This piece holds a child's right upper arm, 62 mm across, and passes the pull of three drives into it. A carer must put it on from the side, because the hand can't be threaded through.

Take the arm's axis as datum, with x outward, y forward and z toward the shoulder. Each drive ends in a 21 mm mount on a 14 mm foot with an M4 screw. Two shoulder drives pull upward with up to 86 N each, their feet over pads at (34, −18, 2), facing outward and 28° back, and at (38, 14.5, 2), facing outward, 21° forward and 8° up. A 10 mm sling leaves upward from under each of these feet, sewn round the bar of a strap anchor, a steel tab 16 mm wide and 1.2 mm thick that lies between foot and cuff. The elbow drive pulls down or forward with 43 N, on a foot at (−7.5, 47, 26) that faces forward; its ball stands 14.5 mm off the foot. A 10 mm strap closes the piece. No metal may touch skin. Ten a year, each to one child's measure.

A half ring that also holds the arm from behind would end short of the elbow foot, and a longer ring would trap the arm. So the band cradles half the arm at 31 mm radius, then goes on as an arc of 62 mm radius about its own rear tip. Every point of that leg is 62 mm from the tip, so the arm passes through the mouth.

I print it in PLA on its lower edge, with the layers running round the arm. The wall is 7 mm because an M4 insert needs a hole 6.6 mm deep; with the rear pad 0.5 mm proud, 0.9 mm of plastic still covers the skin side. The strap's M3 inserts are blind too.

The band is 19 mm wide and rises 5 mm more toward the shoulder mounts. The elbow foot stands on a lug, 17 by 9 mm, that starts at the lower edge and so prints without support. At the band's top 43 N on a 25 mm lever gives 1.1 N m, about 5 MPa across the layers.

The edges on the skin side have a 0.8 mm chamfer, because sharp ones would press into the arm. The band's section gives it to the lower edge only: the cut that shapes the upper edge takes it away there, and the upright edges at the two ends of the band and the lug's edges toward the arm get none from it. So I chamfer each of these by itself, the upper edge after its cut.

The part in CadQuery (millimetres):

```python
"""Right arm cuff."""

from math import cos, radians, sin
import cadquery as cq

SKIN_CHAMFER = 0.8
FOOT_D = 14
BARREL_D = 21
LEAD_IN = 0.4
INSERT_D = 5
INSERT_HOLE_DEPTH = 6.6
PAD_D = 16
CUFF_R, CUFF_T, CUFF_W, CUFF_FROM, CUFF_LOBE, CUFF_SCREW_Z = 31, 7, 19, -130, 5, -3
CUFF_TIP = cq.Vector(CUFF_R * cos(radians(CUFF_FROM)), CUFF_R * sin(radians(CUFF_FROM)), 0)
LEG_R, LEG_FROM, LEG_TO = 2 * CUFF_R, CUFF_FROM + 180, 100
BICEPS_ANGLE, BICEPS_PROUD, BICEPS_SWING, LUG_H, LUG_W, LUG_T = 80, 2.5, 8, 26, 17, 9
STRAP_W, STRAP_T, STRAP_PLAY = 10, 1, 0.6
LOOP_L = 14
STRAP_INSERT_D = 4
STRAP_INSERT_DEPTH = 5
STRAP_PAD_D = 9
STRAP_PAD_H = 0.6


def seat(at, swing, rise=0):
    """A seat that faces backward, swung outward and raised by these angles; its x lies level and points outward."""
    s, r = radians(swing), radians(rise)
    return cq.Plane(at, (cos(s), sin(s), 0), (sin(s) * cos(r), -cos(s) * cos(r), sin(r)))


def round_seat(radius, angle, z=0, rise=0):
    """A seat on a cylinder about z."""
    a = radians(angle)
    return seat((radius * cos(a), radius * sin(a), z), angle + 90, rise)


def leg_seat(angle, z, swing=0, rise=0, proud=0):
    """A seat on the front leg of the right arm cuff."""
    return seat(CUFF_TIP + round_seat(LEG_R + CUFF_T + proud, angle, z).origin, angle + 90 + swing, rise)


CUFF_SEATS = [round_seat(CUFF_R + CUFF_T + 0.5, -28, 2), round_seat(CUFF_R + CUFF_T + 2.5, 21, 2, 8)]
BICEPS_SEAT = leg_seat(BICEPS_ANGLE, LUG_H, BICEPS_SWING, proud=BICEPS_PROUD)
CUFF_SCREW_SEATS = [round_seat(CUFF_R + CUFF_T + STRAP_PAD_H, CUFF_FROM + 9, CUFF_SCREW_Z), leg_seat(LEG_TO - 5, CUFF_SCREW_Z, proud=STRAP_PAD_H)]


def cut_insert_hole(body, plane, d, depth):
    return body.copyWorkplane(cq.Workplane(plane)).cskHole(d, d + 2 * LEAD_IN, 90, depth)


def add_mount_seats(body, seats, depth=5):
    """A flat pad for each ball mount, room for its barrel, and the hole for its insert."""
    for plane in seats:
        body = body.union(cq.Workplane(plane).circle(PAD_D / 2).extrude(-depth))
        body = body.cut(cq.Solid.makeCone(PAD_D / 2 + 1, BARREL_D / 2 + 5, 10, plane.origin, plane.zDir))
        body = cut_insert_hole(body, plane, INSERT_D, INSERT_HOLE_DEPTH)
    return body


def cut_strap_beds(body, seats):
    """Room for the loop of webbing under each strap anchor's bar."""
    for plane in seats:
        body = body.cut(
            cq.Workplane(plane)
            .transformed(offset=(0, (FOOT_D + STRAP_T) / 2, -STRAP_T - 0.2))
            .box(STRAP_W + STRAP_PLAY, LOOP_L, 4 * STRAP_T, centered=(True, False, False))
        )
    return body


def add_screw_seats(body, seats):
    """A pad for each screwed end of a strap. Its insert's hole is blind, so that no metal can reach the skin."""
    for plane in seats:
        body = body.union(cq.Workplane(plane).circle(STRAP_PAD_D / 2).extrude(-3 * STRAP_PAD_H))
        body = cut_insert_hole(body, plane, STRAP_INSERT_D, STRAP_INSERT_DEPTH)
    return body


def cuff_band(radius, thickness, low, high, start, end):
    section = (
        cq.Sketch()
        .push([(radius + thickness / 2, (low + high) / 2)])
        .rect(thickness, high - low)
        .reset()
        .vertices()
        .chamfer(SKIN_CHAMFER)
    )
    return (
        cq.Workplane("XZ")
        .placeSketch(section)
        .revolve(end - start, (0, 0, 0), (0, 1, 0))
        .rotate((0, 0, 0), (0, 0, 1), start)
    )


outer, top = CUFF_R + CUFF_T + 1, CUFF_W / 2 + CUFF_LOBE
part = cuff_band(CUFF_R, CUFF_T, -CUFF_W / 2, top, CUFF_FROM, LEG_FROM).union(
    cuff_band(LEG_R, CUFF_T, -CUFF_W / 2, top, LEG_FROM, LEG_TO).translate(CUFF_TIP)
)

# the upper edge rises to a lobe at the shoulder mounts
part = part.cut(
    cq.Workplane("XZ")
    .moveTo(outer, top + 1)
    .lineTo(-outer, top + 1)
    .lineTo(-outer, CUFF_W / 2)
    .lineTo(0, CUFF_W / 2)
    .tangentArcPoint((outer, top + 1), relative=False)
    .close()
    .extrude(LEG_R, both=True)
)

# that cut takes the upper edge's chamfer away, so the skin side gets a new one
part = (
    part.faces()
    .filter(lambda face: face.normalAt().dot(face.Center().normalized()) < -0.8)
    .edges()
    .filter(lambda edge: edge.Center().z > CUFF_W / 3)
    .chamfer(SKIN_CHAMFER)
)

# the upright skin edge at each end of the band, and the heading from it into the plastic
for corner, heading in ((CUFF_TIP, CUFF_FROM + 45), (CUFF_TIP + round_seat(LEG_R, LEG_TO).origin, LEG_TO - 45)):
    part = part.cut(
        cq.Workplane("XY")
        .box(3 * SKIN_CHAMFER, 3 * SKIN_CHAMFER, CUFF_W + 1, centered=(False, True, True))
        .translate((SKIN_CHAMFER * cos(radians(45)) - 3 * SKIN_CHAMFER, 0, 0))
        .rotate((0, 0, 0), (0, 0, 1), heading)
        .translate(corner)
    )

lug = (
    cq.Workplane(BICEPS_SEAT)
    .moveTo(-LUG_W / 2, 0)
    .lineTo(-LUG_W / 2, -LUG_H - CUFF_W / 2)
    .lineTo(LUG_W / 2, -LUG_H - CUFF_W / 2)
    .lineTo(LUG_W / 2, 0)
    .threePointArc((0, LUG_W / 2), (-LUG_W / 2, 0))
    .close()
    .extrude(-LUG_T)
    .faces("<Y")  # toward the arm
    .edges()
    .chamfer(SKIN_CHAMFER)
)
part = part.union(lug)
part = add_mount_seats(part, [*CUFF_SEATS, BICEPS_SEAT])
part = cut_strap_beds(part, CUFF_SEATS)
part = add_screw_seats(part, CUFF_SCREW_SEATS)

result = part
```
